Rear shell of a watertight swinging camera on a pipe crawler. Datum: centre of the swing axis.
- Front unit: joins on a flat face 27 mm ahead of the axis, with four M2.5 screws at ±24.5 across, ±13 up. It carries a camera block 36 × 39 mm that reaches 50 mm behind the joint, with a flange 28 wide × 53 high × 2 mm at the joint, and lamp leads above and below it.
- Two trunnions, one a side: flange Ø27.9 × 2, spigot Ø12 × 5, four M2 screws on a 21 mm circle. The camera's two leads, up to 2 mm thick, come in through the bore of the right-hand one.
- Fork arms 32 mm either side of the centre. Each has a Ø27 boss, 3.2 mm long, round its trunnion; the flange must clear it.
- Behind, the fork is hollowed to a 62.7 mm radius, and the camera swings ±135° in it.
- 5 m of water; knocks. 300 a year.

The arms leave 64 mm, so the shell is 62 mm wide with 1 mm a side. It is 77 mm high, and its rounded back stays well inside the fork's hollow as it swings.

I mill it from one block of 6061. That leaves only the two trunnion bores and the front joint to seal. The front has a 1 mm O-ring close to the outer edge. The screws stand inside that ring, so the front unit must seal them itself.

The cavity is 41 mm wide and 52 mm deep, 2 mm more than the camera block needs. For the first 30 mm it is 66 mm high, which leaves room for the lamp leads. Behind that it drops to 47 mm.

The side walls are 10.5 mm thick because the trunnions sink into them. A Ø28 recess, 4.5 mm deep, takes the flange and still lets the arm's boss enter with 0.3 mm to spare. The 6 mm left behind it holds the spigot's bore and blind M2 threads.

The model, in FreeCAD:

```python
"""Camera housing. Measured from the swing axis."""

import math
import FreeCAD as App
import Part
from FreeCAD import Vector

RIGHT = Vector(1, 0, 0)
LEFT = Vector(-1, 0, 0)
AHEAD = Vector(0, -1, 0)
UP = Vector(0, 0, 1)
DOWN = Vector(0, 0, -1)
PITCH = {2: 0.4, 2.5: 0.45, 3: 0.5, 4: 0.7, 5: 0.8, 6: 1, 8: 1.25, 12: 1.5, 16: 1.5}
GROOVE = {1: (1.5, 0.78), 1.5: (2, 1.15), 2: (2.6, 1.6)}  # O-ring cord: width and depth of its groove
TRUNNION_SEAT = 4.5
CAMERA_X, CAMERA_R, CAMERA_FACE, BEZEL_T, CAMERA_CORNER = 31, 38.5, 44.5, 17.5, 12
BEZEL_SCREWS = [(s * 24.5, k * 13) for s in (-1, 1) for k in (-1, 1)]
CAMERA_SEAL = (56.6, 71.6, 9.3)
CAMERA_ROOM = 41
TRUNNION_PCD = 21


def circle_of(pcd, count, start=0):
    return [(pcd / 2 * math.cos(a), pcd / 2 * math.sin(a)) for a in (math.radians(start + 360 * k / count) for k in range(count))]


def bored(d, depth):
    return Part.makeCylinder(d / 2, depth, Vector(0, 0, 0), DOWN)


def entered(d, depth, lead=0.6, angle=45):
    """A bore whose mouth is opened by a lead-in, at an angle to its axis."""
    mouth = lead / math.tan(math.radians(angle))
    cone = Part.makeCone(d / 2 + lead, d / 2, mouth, Vector(0, 0, 0), DOWN)
    return cone.fuse(Part.makeCylinder(d / 2, depth - mouth, Vector(0, 0, -mouth), DOWN))


def tapped(d, depth):
    """A blind thread: full thread to the depth, and the core hole beyond it."""
    pitch = PITCH[d]
    core, bottom = round(d - pitch + 0.01, 1) / 2, depth + 2 * pitch
    thread = Part.makeCylinder(d / 2, depth, Vector(0, 0, 0), DOWN)
    drill = Part.makeCylinder(core, bottom - depth, Vector(0, 0, -depth), DOWN)
    tip = Part.makeCone(core, 0, 0.36 * core, Vector(0, 0, -bottom), DOWN)
    return thread.multiFuse([drill, tip])


def holes(body, tool, axis, points):
    """Sinks the tool into the body, at each point of a face that looks along the axis."""
    turn = App.Rotation(UP, axis)
    for p in points:
        body = body.cut(tool.transformed(App.Placement(Vector(*p), turn).toMatrix()))
    return body


def rounded(width, height, corner, y, depth):
    """A block with rounded corners, from y towards the back."""
    block = Part.makeBox(width, depth, height, Vector(-width / 2, y, -height / 2))
    return block.makeFillet(corner, [e for e in block.Edges if e.BoundBox.YLength > depth / 2])


def seal_groove(body, y, path, cord):
    width, depth = GROOVE[cord]
    w, h, corner = path
    outer = rounded(w + width, h + width, corner + width / 2, y, depth)
    inner = rounded(w - width, h - width, corner - width / 2, y, depth)
    return body.cut(outer.cut(inner))


CAMERA_SPLIT = BEZEL_T - CAMERA_FACE

part = rounded(2 * CAMERA_X, 2 * CAMERA_R, CAMERA_CORNER, CAMERA_SPLIT, CAMERA_R - CAMERA_SPLIT)

corners = [(CAMERA_SPLIT, -CAMERA_R - 1), (0, -CAMERA_R - 1), (CAMERA_R - 0.5, -22), (CAMERA_R - 0.5, 22), (0, CAMERA_R + 1), (CAMERA_SPLIT, CAMERA_R + 1)]
side = Part.Face(Part.makePolygon([Vector(-CAMERA_X, y, z) for y, z in corners + corners[:1]]))
side = side.extrude(Vector(2 * CAMERA_X, 0, 0))
side = side.makeFillet(20, [e for e in side.Edges if abs(e.CenterOfMass.x) < 0.01 and e.CenterOfMass.y > CAMERA_R - 1])
part = part.common(side).removeSplitter()

part = part.cut(rounded(CAMERA_ROOM, 66, 6.5, CAMERA_SPLIT, 30))
part = part.cut(rounded(CAMERA_ROOM, 47, 6.5, CAMERA_SPLIT, 52)).removeSplitter()
part = seal_groove(part, CAMERA_SPLIT, CAMERA_SEAL, 1)
part = holes(part, tapped(2.5, 8.2), AHEAD, [(x, CAMERA_SPLIT, z) for x, z in BEZEL_SCREWS])
for s, way in ((1, RIGHT), (-1, LEFT)):
    part = holes(part, bored(28, TRUNNION_SEAT), way, [(s * CAMERA_X, 0, 0)])
    part = holes(part, entered(12, 7, 0.6, 30), way, [(s * (CAMERA_X - TRUNNION_SEAT), 0, 0)])
    part = holes(part, tapped(2, 3.6), way, [(s * (CAMERA_X - TRUNNION_SEAT), u, v) for u, v in circle_of(TRUNNION_PCD, 4, 45)])

result = part.removeSplitter()
Part.show(result)
```
